Under a folding chair's seat a 19.05 mm steel crossbar slides fore and aft, and this part keeps it there, lifts it when the seat is raised, and stops it when the chair is open. From the seat's pivot axis, the bar's axis runs 23 mm below, between 13.5 and 213.7 mm ahead, where it must stop. Seat ribs guide it from above. The seat offers screw bosses for 4.8 mm screws at 28 and 44 mm either side of the middle: four 237 mm ahead, ending 13.5 mm below the axis, and four 14 mm behind, ending 33.7 mm below. The bar pushes forward on the stop with up to 1,860 N. Yearly need is 200,000, and the underside gets wet.

The push should go to the rear bosses as a straight pull, so I make a flat strap with a step at its front. The bar stops against the step, and the pan behind it works in tension at only 1,860/(89 × 1.21) = 17 MPa across its rear screw holes.

Bending at the step governs. I estimate 390 MPa there, and 550 at the step's edge, against 355 for S355, so it needs a test. The 110 mm width spreads the contact along the bar and takes all eight screws.

The pan leaves the bar 1.2 mm of play before coating. Five beads, 2 mm deep, stiffen it for lifting the bar; their crests point down, away from the bar. A progressive die pierces, beads and bends the 1.21 mm strip, with 2 mm inside radii at the step. Powder coat keeps off rust.

The model, in OpenSCAD:

```openscad
// Guide plate. Its step stops the crossbar, and its flat pan ties that stop to the seat's rear bosses.

$fn = 96;
eps = 0.01;

SIDES = [-1, 1];
TUBE = 19.05;
TUBE_R = TUBE / 2;
SEAT_HOLE = 5.2;
LEAN = 57;
LEG_PIVOT_Y = 339;
SEAT_PIVOT_Y = 503;
REAR_LEAN = 45.5;
SEAT_TILT = 3.5;
GUIDE_XS = [28, 44];
ARCH_YS = [0, 14, 28, 46, 68, 92];
BAR_Z = -23;
BAR_PLAY = 1.2;
RUNNER_Z = BAR_Z + TUBE_R;
PIVOT_SPAN = SEAT_PIVOT_Y - LEG_PIVOT_Y;
MAIN_TO_SEAT = LEAN + SEAT_TILT;
REAR_TO_SEAT = REAR_LEAN - SEAT_TILT;
REACH = (PIVOT_SPAN * sin(MAIN_TO_SEAT) + BAR_Z) / sin(REAR_TO_SEAT);
BAR_Y = -PIVOT_SPAN * cos(MAIN_TO_SEAT) - REACH * cos(REAR_TO_SEAT);
STOP_Y = BAR_Y - TUBE_R;
PLATE_T = 1.21;
PLATE_W = 110;
PLATE_BEND_R = 2;
PLATE_CORNER_R = 5;
PLATE_EDGE = 10;
PLATE_Z = RUNNER_Z - TUBE - BAR_PLAY;
HANG_HOLE = 6;
HANG_Y = -4;
BEADS = 5;
BEAD_PITCH = 19;
BEAD_Y = -112;
BEAD_L = 190;
BEAD_W = 4;
BEAD_H = 2;
GUIDE_YS = [STOP_Y - 14, ARCH_YS[1]];
GUIDE_SCREWS = [for (y = GUIDE_YS, side = SIDES, x = GUIDE_XS) [side * x, y]];

t = PLATE_T;
front = GUIDE_YS[0] - PLATE_EDGE;
rear = GUIDE_YS[1] + PLATE_EDGE;

// Points of an arc about c, from angle a to angle b.
function arc(c, r, a, b, n = 24) =
    [for (i = [0:n]) c + r * [cos(a + (b - a) * i / n), sin(a + (b - a) * i / n)]];

// A stiffening bead of the guide plate, with its crest down and walls at 45 degrees.
module bead(lift) {
    translate([0, 0, lift - BEAD_H])
        hull()
            for (side = SIDES)
                translate([0, side * (BEAD_L - BEAD_W) / 2, 0])
                    cylinder(h = BEAD_H + eps, r1 = BEAD_W / 2, r2 = BEAD_W / 2 + BEAD_H + eps);
}

module bead_spots() {
    for (i = [0:BEADS - 1])
        translate([(i - (BEADS - 1) / 2) * BEAD_PITCH, BEAD_Y, PLATE_Z - t])
            children();
}

// Side view of the bent sheet, as [y, z].
module profile() {
    low_bend = [STOP_Y + PLATE_BEND_R, PLATE_Z + PLATE_BEND_R];
    high_bend = [STOP_Y - t - PLATE_BEND_R, RUNNER_Z - t - PLATE_BEND_R];
    upper = concat(
        [[rear + eps, PLATE_Z]],
        arc(low_bend, PLATE_BEND_R, 270, 180),
        arc(high_bend, PLATE_BEND_R + t, 0, 90),
        [[front - eps, RUNNER_Z]]
    );
    lower = concat(
        [[front - eps, RUNNER_Z - t]],
        arc(high_bend, PLATE_BEND_R, 90, 0),
        arc(low_bend, PLATE_BEND_R + t, 180, 270),
        [[rear + eps, PLATE_Z - t]]
    );
    polygon(concat(upper, lower));
}

// Top view of the plate, with its rounded corners.
module outline() {
    offset(r = PLATE_CORNER_R)
        offset(delta = -PLATE_CORNER_R)
            translate([-PLATE_W / 2, front])
                square([PLATE_W, rear - front]);
}

module plate() {
    intersection() {
        rotate([90, 0, 90])
            linear_extrude(PLATE_W + 2 * eps, center = true)
                profile();
        translate([0, 0, PLATE_Z - t - 1])
            linear_extrude(RUNNER_Z - PLATE_Z + t + 2)
                outline();
    }
}

module hole(d) {
    translate([0, 0, PLATE_Z - t - 1])
        cylinder(h = RUNNER_Z - PLATE_Z + t + 2, d = d);
}

difference() {
    union() {
        plate();
        bead_spots() bead(0);
    }
    bead_spots() bead(t);
    for (p = GUIDE_SCREWS)
        translate(p) hole(SEAT_HOLE);
    translate([0, HANG_Y]) hole(HANG_HOLE);
}
```
